Each end of a spring balancer hangs on a rod end, and this part is the pin that joins the rod end's ball to a steel or aluminium carrier. With the carrier's face as zero, the ball lies from 6 to 26 mm; its bore is 25 mm and its flat sides are 29 mm across. The rod end's eye starts at 7.5 mm and must swing freely. The carrier has a round seat of 52 mm, 5 mm deep, with an M16 thread in its middle. The pull is up to 25 kN across the pin, and nobody can reach the joint once it is closed. Make 600 a year.

The pull acts at the ball's middle, 10 mm from the root of the pin. That is 250 N m, and with a 16.5 mm hole for the M16 screw the 25 mm pin bends to about 200 MPa. Hence 42CrMo4, turned from solid round bar and drilled through. Hollow bar won't do: the size that yields the collar, 56 mm, has a hole of at least 28 mm, which is wider than the pin.

A 52 mm collar is pressed into the carrier's seat, so the side load goes into the seat and not into the screw's thread. The collar ends at 4 mm, 3.5 mm clear of the eye. From there a 30 mm shoulder reaches to 6 mm and supports the whole flat of the ball.

The pin ends at 26.2 mm, 0.2 mm beyond the ball. A washer under the screw head therefore clamps the bush and leaves the ball unsqueezed.

The part in build123d (millimetres):

```python
"""Pivot bush. The pin of a rod end. Its collar is pressed into a seat, which takes the side load; the screw clamps the bush, and not the ball."""

import math
from build123d import *

HERE = Location()
LEAD_IN = 0.5
PLAY = 0.02
TIGHT = 0.015  # on the radius of a pressed shaft
PITCH = {3: 0.5, 4: 0.7, 5: 0.8, 6: 1, 8: 1.25, 10: 1.5, 12: 1.75, 14: 1.5, 16: 2, 24: 2, 36: 1.5}
POINT = math.tan(math.radians(31))  # of a 118 degree drill


def turn(angle):
    return Rot(0, 0, angle)


def spun(profile):
    return Solid.revolve(Face(Wire.make_polygon([(r, 0, z) for r, z in profile])), 360, Axis.Z)


def drill(holes):
    """Cuts the holes from the part that is being built."""
    cutters = []
    for hole in holes:
        r = hole.d / 2
        core = (hole.d - PITCH[hole.d]) / 2 if hole.thread else r
        if hole.seat:
            mouth = [(0, hole.seat[1]), (hole.seat[0] / 2, hole.seat[1]), (hole.seat[0] / 2, 0), (r, 0)]
        elif hole.sink:
            mouth = [(0, 0.2), (hole.sink / 2 + 0.2, 0.2), (r, r - hole.sink / 2)]
        else:
            mouth = [(0, 1), (r, 1)]
        step = [(r, -hole.thread), (core, -hole.thread)] if hole.thread else []
        cutters.append(hole.at * turn(20) * spun([*mouth, *step, (core, -hole.depth), (0, -hole.depth - core * POINT)]))
    add(cutters, mode=Mode.SUBTRACT)


def broken(profile, size=LEAD_IN):
    """A turned profile with every square outside corner chamfered."""
    area = sum(a[0] * b[1] - b[0] * a[1] for a, b in zip(profile, [*profile[1:], profile[0]]))
    out = []
    for before, corner, after in zip([profile[-1], *profile], profile, [*profile[1:], profile[0]]):
        a, b = Vector(*corner) - Vector(*before), Vector(*after) - Vector(*corner)
        if corner[0] and a.cross(b).Z * area > 0 and abs(a.dot(b)) < 1e-6 and min(a.length, b.length) > 2.5 * size:
            out += [tuple(Vector(*corner) + v.normalized() * size)[:2] for v in (-a, b)]
        else:
            out.append(corner)
    return out


def turned(profile, at=HERE, mode=Mode.ADD):
    """Revolves a profile of (radius, z)."""
    revolve(at * Face(Wire.make_polygon([(r, 0, z) for r, z in profile])), Axis(at), mode=mode)


def bevel_teeth(gear):
    """Cuts the gaps from the part that is being built."""
    sections = []
    for length in gear.span():
        sides = [[gear.spot(length, side * gear.flank(h), h) for h in (-1.25, 0, 1.2)] for side in (-1, 1)]
        flanks = [Edge.make_line(p[0], p[2]) if gear.cone == 90 else Edge.make_three_point_arc(*p) for p in sides]
        sections.append(Wire([flanks[0], Edge.make_line(sides[0][2], sides[1][2]), flanks[1], Edge.make_line(sides[1][0], sides[0][0])]))
    gap = Solid.make_loft(sections, ruled=True)
    add([turn(360 * (k + gear.gap_at) / gear.teeth) * gap for k in range(gear.teeth)], mode=Mode.SUBTRACT)


BALL_HALF, PIVOT_FACE = 10, 16  # from the middle of a rod end to its side, and to the face that carries it
PIVOT_R = 12.5
COLLAR_R = 26
COLLAR_SUNK = 5
PIVOT_END = BALL_HALF + 0.2
PIVOT_BUSH = broken([(8.25, -COLLAR_SUNK), (COLLAR_R + TIGHT, -COLLAR_SUNK), (COLLAR_R + TIGHT, 4), (15, 4), (15, PIVOT_FACE - BALL_HALF), (PIVOT_R - PLAY, PIVOT_FACE - BALL_HALF),
                     (PIVOT_R - PLAY, PIVOT_FACE + PIVOT_END), (8.25, PIVOT_FACE + PIVOT_END)], 0.3)
profile = PIVOT_BUSH
holes = ()
bevels = ()

with BuildPart() as piece:
    turned(profile)
    for gear in bevels:
        bevel_teeth(gear)
    if holes:
        drill(holes)

result = piece.part
```
